On a serving cart's top, a low guard stops sliding glasses at three of the sides; 9,000 guards a year.

Datum: the midpoint between the guard's two posts, 20 mm above the shelf.
- The posts stand 330 mm apart. Each head has a horizontal blind hole, 5.1 mm across, that faces the other post. The hole's floor lies 2.5 mm beyond the post's axis.
- The shelf's side bulges outwards. Its flat face ends 70 mm outside the line of the posts at the middle, and 29 mm outside it at 100 mm to either side. The guard should follow this shape, stay above the flat face and leave as much room for glasses as it can.
- It must not rattle or slip out lengthwise.
- It takes knocks from glasses and is no handhold.
- Gold in colour, indoors, wiped clean.

The holes settle the diameter: 5 mm rod. I take brass C260, which is ductile enough for cold bending, and polish and lacquer it against tarnish.

The rod bows out 56 mm in one plane. Its flanks slope at 28 degrees, close to the shelf's own edge, and its outside stays 11 mm within the flat face at the middle. A crown of 100 mm radius and end bends of 70 mm are gentle for 5 mm rod, and arcs in one plane suit a CNC bender.

Both ends run straight for about 19 mm, so they enter the holes squarely. The rod spans 334 mm end to end, and the hole floors are 335 mm apart. That leaves 0.5 mm at each end for bending error, yet traps the rod lengthwise. Epoxy in the holes stops the bow from swinging down.

The part in FreeCAD (millimetres):

```python
"""Rail."""

import FreeCAD as App
import Part
from FreeCAD import Vector
from math import cos, radians, sin

RAIL_D = 5
RAIL_RISE = 56
RAIL_SLOPE = 28
RAIL_END_R, RAIL_CROWN_R = 70, 100
POST_ALONG = 165
RAIL_PAST = 2.5
RAIL_PLAY = 0.5  # at each end

RAIL_SLANT = (RAIL_RISE - (RAIL_END_R + RAIL_CROWN_R) * (1 - cos(radians(RAIL_SLOPE)))) / sin(radians(RAIL_SLOPE))
RAIL_BOW = (RAIL_END_R + RAIL_CROWN_R) * sin(radians(RAIL_SLOPE)) + RAIL_SLANT * cos(radians(RAIL_SLOPE))
RAIL_END = POST_ALONG + RAIL_PAST - RAIL_PLAY

# Where the slanted runs meet the end bends and the crown
foot_x = RAIL_BOW - RAIL_END_R * sin(radians(RAIL_SLOPE))
foot_y = RAIL_END_R * (1 - cos(radians(RAIL_SLOPE)))
crown_x = RAIL_CROWN_R * sin(radians(RAIL_SLOPE))
crown_y = RAIL_RISE - RAIL_CROWN_R * (1 - cos(radians(RAIL_SLOPE)))

# Halfway round the end bends
bend_x = RAIL_BOW - RAIL_END_R * sin(radians(RAIL_SLOPE / 2))
bend_y = RAIL_END_R * (1 - cos(radians(RAIL_SLOPE / 2)))

path = Part.Wire([
    Part.LineSegment(Vector(-RAIL_END, 0, 0), Vector(-RAIL_BOW, 0, 0)).toShape(),
    Part.Arc(Vector(-RAIL_BOW, 0, 0), Vector(-bend_x, bend_y, 0), Vector(-foot_x, foot_y, 0)).toShape(),
    Part.LineSegment(Vector(-foot_x, foot_y, 0), Vector(-crown_x, crown_y, 0)).toShape(),
    Part.Arc(Vector(-crown_x, crown_y, 0), Vector(0, RAIL_RISE, 0), Vector(crown_x, crown_y, 0)).toShape(),
    Part.LineSegment(Vector(crown_x, crown_y, 0), Vector(foot_x, foot_y, 0)).toShape(),
    Part.Arc(Vector(foot_x, foot_y, 0), Vector(bend_x, bend_y, 0), Vector(RAIL_BOW, 0, 0)).toShape(),
    Part.LineSegment(Vector(RAIL_BOW, 0, 0), Vector(RAIL_END, 0, 0)).toShape(),
])

profile = Part.Wire([Part.Circle(Vector(-RAIL_END, 0, 0), Vector(1, 0, 0), RAIL_D / 2).toShape()])
result = path.makePipeShell([profile], True, False)
Part.show(result)
```
